Turn a motor's drive through a right angle, 3.5 to 1, and pass it on. The motor carries a nylon pinion of 8 teeth, module 0.5, with a tip radius of 2.58 mm. Its axis crosses ours squarely at 0 on our axle, and its teeth lie between 4.5 and 9.5 mm from our axle's centre.

The axle is a fixed 2 mm steel pin. We drive a nylon spur wheel, 32 teeth, module 0.5, on a parallel axle 11 mm away, with its face from -1.2 to 1.2 along ours. That step is 2.67 to 1. A fixed boss at -5.65 takes the thrust, and another stands at 3.2.

The motor gives 2 mN m stalled, and our gear turns at about 2,050 rpm both ways. It is greased, in a toy. Quantity: 200,000 a year.

The force is small: 2 mN m on a 2 mm pitch radius is 1 N at the face teeth, and 7 mN m on the spur pinion's 3 mm is 2.3 N. What matters is depth of mesh, because the pinion pushes this gear away from itself.

The back of the hub therefore stands only 0.05 mm from the thrust boss. The bore is parallel, 2.06 mm, over a length of 8.6 mm. It lets the rim tip by about 0.06 / 8.6 x 8.3 = 0.06 mm, where a drafted bore would let it rock further.

The 28 face teeth stand on a 1.3 mm disc, between radii of 7 and 8.3 mm. Their tips reach to 1.65 mm from the pinion's axis, and the disc lies 0.2 mm clear of the pinion's tips. The 12-tooth spur pinion rises through their middle, from -2.8 to 2, and covers the wheel it drives.

Acetal, injection moulded, runs well against both nylon neighbours. Both sets of teeth face the same way, so one side of the mould forms them.

The model, in FreeCAD:

```python
"""Crown gear."""

import math
import FreeCAD as App
import Part
from FreeCAD import Vector

MODULE, BACKLASH, SHIFT = 0.5, 0.08, 0.3
SMALL_TEETH = 12
CROWN_TEETH = 28
GEAR_HUB = 4.2
CROWN_BORE, CROWN_TIP = 2.06, 1.65  # parallel, so that the crown gear tips very little; from the pinion's axis to its teeth
GEAR_SPANS = {"crown": (-5.6, 3)}


def polar(radius, angle, z=0):
    a = math.radians(angle)
    return Vector(radius * math.cos(a), radius * math.sin(a), z)


def pin(d, tip, root):
    """A round post or hole along Z, d across, between tip and root."""
    return Part.makeCylinder(d / 2, abs(root - tip), Vector(0, 0, min(tip, root)))


def spur(teeth, start, end):
    """An involute wheel with a tooth on +X; pinions are shifted out and wheels in."""
    small, pitch, angle = teeth <= SMALL_TEETH, MODULE * teeth / 2, math.radians(20)
    shift = SHIFT if small else -SHIFT
    base, root, tip = pitch * math.cos(angle), pitch + MODULE * (shift - 1.25), pitch + MODULE * (shift + (0.85 if small else 1.1))

    def involute(a):
        return math.tan(a) - a

    def half(r):
        return math.degrees((math.pi / 2 + 2 * shift * math.tan(angle) - BACKLASH / 2 / MODULE) / teeth
                            + involute(angle) - involute(math.acos(min(base / r, 1))))

    low, step = max(base, root), 360 / teeth
    edges = []
    for k in range(teeth):
        def at(r, side):
            return polar(r, k * step + side * half(r), start)

        if low > root:
            edges.append(Part.LineSegment(at(root, -1), at(low, -1)).toShape())
        edges.append(Part.Arc(*[at(r, -1) for r in (low, (low + tip) / 2, tip)]).toShape())
        edges.append(Part.LineSegment(at(tip, -1), at(tip, 1)).toShape())
        edges.append(Part.Arc(*[at(r, 1) for r in (tip, (low + tip) / 2, low)]).toShape())
        if low > root:
            edges.append(Part.LineSegment(at(low, 1), at(root, 1)).toShape())
        edges.append(Part.LineSegment(at(root, 1), polar(root, (k + 1) * step - half(root), start)).toShape())
    return Part.Face(Part.Wire(edges)).extrude(Vector(0, 0, end - start))


start, end = GEAR_SPANS["crown"]
pitch, face, tip = MODULE * CROWN_TEETH / 2, -2.8, -CROWN_TIP

profiles = []
for radius, foot, land in ((pitch, 1.2, 0.4), (pitch + 1.3, 1.45, 0.25)):
    profiles.append(Part.makePolygon([
        Vector(radius, -foot / 2, face - 0.05),
        Vector(radius, foot / 2, face - 0.05),
        Vector(radius, land / 2, tip),
        Vector(radius, -land / 2, tip),
        Vector(radius, -foot / 2, face - 0.05),
    ]))
tooth = Part.makeLoft(profiles, True, True)
crown = [tooth.rotated(Vector(0, 0, 0), Vector(0, 0, 1), k * 360 / CROWN_TEETH) for k in range(CROWN_TEETH)]

gear = pin(2 * pitch + 2.8, face, face - 1.3)
gear = gear.multiFuse(crown + [spur(SMALL_TEETH, face, 2), pin(GEAR_HUB, start, end)]).removeSplitter()
gear = gear.cut(pin(CROWN_BORE, start, end))

result = gear
Part.show(result)
```
